- Runs along each side of a drone's body, behind the seam of its two shells, and passes the body's weight to the wing. 240 a year.
- Datum: body axis, x outward, y forward, in mm; the seam is at z = 0.
- Shell half width: 92 at y = 335, 95 at 250 to 140, 92 at 0, 82 at -230, 49 at -470; wall 1.
- Wing bosses, 13 across, stand on it at (63, 72) and (63, -103), with M5 bolts from below. In a 3 g gust the body pulls with 300 N, centred near y = 110, ahead of both pairs: about 180 N on each front bolt, while the strip presses up on each rear boss with about 30 N.
- Bulkheads cross at y = 360, 86, -118 and -376; a firewall's face is at -496.
- Battery bay wall: outer face x = 56, y = -116 to 358.
- Connectors or posts of 18 × 36 pass through at (67, 240) and (67, 314).
- Battery strap nuts with 4 mm barrels at (66, 190) and (66, 277).

Everything this piece joins lies in one plane, so it is a flat strip, laser-cut from 4 mm plywood. It reaches 2 mm above and below the seam and gives both shells a bonding edge. The outer edge follows the shell's inside with 0.15 mm for glue.

One length, from y = 436 back to the firewall, ties all the bulkheads together. They are notched for it, so it slides in from the side.

The inner edge comes in to x = 56 at both wing bolts and along the front of the battery bay. There it is glued to the bay's wall, which keeps the rail from twisting under a bolt's pull. Between these places it narrows to save weight.

Both 18 × 36 windows are cut in every rail, though the two sides hold different fittings. The cut is the same from either face, so one part turned over serves left and right.

The part in build123d (millimetres):

```python
"""Seam rail. Laps the seam between the shells, and hands the pod's weight to the wing bolts."""

import math
from bisect import bisect
from functools import cache
from itertools import accumulate
from build123d import *

BOND = 0.15  # between a shell and the ribs inside it
PLY = 3
THICK_PLY = 4
POD_WALL = 1.0
NOSE_DOME = 190
POD_ROWS = [  # y, half width, height, depth, fullness above and below
    (548, 90, 48, 82, 2.7, 2.4), (335, 92, 51, 84, 3.0, 2.5), (250, 95, 56, 89, 3.2, 2.6), (140, 95, 60, 91, 3.2, 2.7),
    (0, 92, 60, 91, 2.6, 2.8), (-120, 87, 58, 88, 2.2, 2.8), (-230, 82, 53, 82, 2.3, 2.8), (-330, 74, 47, 73, 2.4, 2.6),
    (-410, 63, 40, 61, 2.4, 2.4), (-470, 49, 34, 46, 2.2, 2.2), (-520, 35, 30, 33, 2, 2), (-575, 25, 25, 25, 2, 2),
]
HARD_POINT_X = 63
WING_BOLT_Y = (72, -103)
PACK_CONNECTOR = (36, 18, 22)
NOSE_BULKHEAD_Y, WING_BULKHEAD_Y, BATTERY_BULKHEAD_Y, REAR_BULKHEAD_Y, FIREWALL_Y = 360, 86, -118, -376, -498
BAY_HALF = 56
SLOT_PLAY = 0.15
RAIL_NOTCH = {NOSE_BULKHEAD_Y: 78, WING_BULKHEAD_Y: 70, BATTERY_BULKHEAD_Y: 68, REAR_BULKHEAD_Y: 56}  # how far in the seam rails reach
STRAP_Y = (190, 277)
STRAP_SCREW_X = 66
TEE_NUT = (4, 10, 3.8)
PACK_PLUG, KEY_AT = (67, 240), (67, 314)  # windows in both rails: the second holds the key's socket on the right and the stop button's post on the left
CLEAR = {2: 2.4, 3: 3.4, 4: 4.5, 5: 5.5}  # clearance holes for screws


def ring(x, half, below, above, fullness, slope, side):
    """A section across X: widest at z = 0, leaning in from there by the draft; side keeps one half, which reaches a little past z = 0."""
    edges, mid = [], -0.3 * side
    for high, power in zip((above - mid, -below - mid), fullness):
        lean = min(slope * abs(high), 0.6 * half)
        turns = [k * math.pi / 400 for k in range(401)]
        rise = [abs(math.sin(t)) ** (2 / power) if 0 < k < 400 else 0 for k, t in enumerate(turns)]
        fine = [Vector(x, (half - lean * r) * math.copysign(abs(math.cos(t)) ** (2 / power), math.cos(t)), mid + high * r) for t, r in zip(turns, rise)]
        run = [0, *accumulate((b - a).length for a, b in zip(fine, fine[1:]))]
        spots = [(bisect(run, s := run[-1] * k / 12) - 1, s) for k in range(1, 12)]
        points = [fine[0], *(fine[i] + (fine[i + 1] - fine[i]) * ((s - run[i]) / (run[i + 1] - run[i])) for i, s in spots), fine[-1]]
        ways = [Vector(0, -lean, way * high).normalized() * (run[-1] / 12) for way in (1, -1)]
        edges.append(Edge.make_spline(points, ways, parameters=list(range(13)), scale=False))
    return Wire([edges[side < 0], Edge.make_line((x, -half, mid), (x, half, mid))] if side else edges)


def evened(rows, count):
    """Rows at even steps, on curves that pass through the given ones without overshoot."""
    steps = [math.hypot(b[0] - a[0], max(abs(v - u) for u, v in zip(a[1:4], b[1:4]))) for a, b in zip(rows, rows[1:])]
    rates = [[(v - u) / h for u, v in zip(a, b)] for a, b, h in zip(rows, rows[1:], steps)]
    slopes = [rates[0], *([2 * p * q / (p + q) if p * q > 0 else 0 for p, q in zip(a, b)] for a, b in zip(rates, rates[1:])), rates[-1]]
    out = []
    for i in range(count):
        s, k = i * sum(steps) / (count - 1), 0
        while k < len(steps) - 1 and s > steps[k]:
            s, k = s - steps[k], k + 1
        t, h = s / steps[k], steps[k]
        out.append([(1 + 2 * t) * (1 - t) ** 2 * a + t * (1 - t) ** 2 * h * p + t * t * (3 - 2 * t) * b + t * t * (t - 1) * h * q for a, b, p, q in zip(rows[k], rows[k + 1], slopes[k], slopes[k + 1])])
    return out


def streamline(rows, wall=0.0, dome=0, side=0, count=40):
    """A smooth body along y through rows from front to back, its front rounded over dome; with wall, the room inside it."""
    rows = [(-y, *rest) for y, *rest in rows]
    if wall:
        near = [(rows[max(k - 1, 0)], rows[min(k + 1, len(rows) - 1)]) for k in range(len(rows))]
        rows = [(r[0], *(r[i] - wall * math.hypot(1, (b[i] - a[i]) / (b[0] - a[0])) for i in (1, 2, 3)), *r[4:]) for r, (a, b) in zip(rows, near)]
        rows[0], rows[-1] = (rows[0][0] + (wall if dome else -0.5), *rows[0][1:]), (rows[-1][0] + 0.5, *rows[-1][1:])
    if dome:
        x, *sizes, upper, lower = rows[0]
        rows = [(x + (dome - wall) * (1 - math.sqrt(1 - f * f)), *(f * s for s in sizes), upper, lower) for f in (0.08, 0.2, 0.3, 0.4, 0.5, 0.6, 0.7, 0.8, 0.87, 0.93, 0.97, 0.99, 1)] + rows[1:]
    aft = Plane((0, 0, 0), (0, -1, 0), (0, 0, 1))
    return Solid.make_loft([aft * ring(x, half, below, above, n, math.tan(math.radians(2)), side) for x, half, above, below, *n in evened(rows, count)])


@cache
def pod_body(wall=0.0, side=0):
    return streamline(POD_ROWS, wall, NOSE_DOME, side)


def cut_face(solid, plane):
    """The section of a body, in the plane's own coordinates."""
    return plane.to_local_coords((solid & Face.make_rect(4000, 4000, plane)).faces()[0])


BAY_REAR = BATTERY_BULKHEAD_Y + PLY / 2

nose, wing, battery, rear = RAIL_NOTCH.values()
inner = [
    (70, 436), (nose, 390), (nose, 354), (BAY_HALF, 344), (BAY_HALF, 172), (83, 145), (83, 112), (wing, 98), (wing, WING_BULKHEAD_Y - PLY / 2), (BAY_HALF, WING_BULKHEAD_Y - PLY / 2),
    (BAY_HALF, 58), (76, 36), (72, -68), (BAY_HALF, -89), (BAY_HALF, BAY_REAR), (battery, BAY_REAR), (battery, -130), (74, -150), (71, -230), (63, -330),
    (rear, REAR_BULKHEAD_Y + 6), (rear, REAR_BULKHEAD_Y - 8), (48, -425), (30, FIREWALL_Y + THICK_PLY / 2),
]
with BuildPart() as rail:
    with BuildSketch():
        Polygon(*inner, (120, inner[-1][1]), (120, inner[0][1]), align=None)
        add(cut_face(pod_body(POD_WALL + BOND), Plane.XY.offset(THICK_PLY / 2)), mode=Mode.INTERSECT)
        with Locations([(HARD_POINT_X, y) for y in WING_BOLT_Y]):
            Circle(CLEAR[5] / 2, mode=Mode.SUBTRACT)
        with Locations([(STRAP_SCREW_X, y) for y in STRAP_Y]):
            Circle(TEE_NUT[0] / 2, mode=Mode.SUBTRACT)
        with Locations(PACK_PLUG, KEY_AT):
            Rectangle(PACK_CONNECTOR[1] + SLOT_PLAY, PACK_CONNECTOR[0] + SLOT_PLAY, mode=Mode.SUBTRACT)
    extrude(amount=THICK_PLY / 2, both=True)

result = rail.part
```
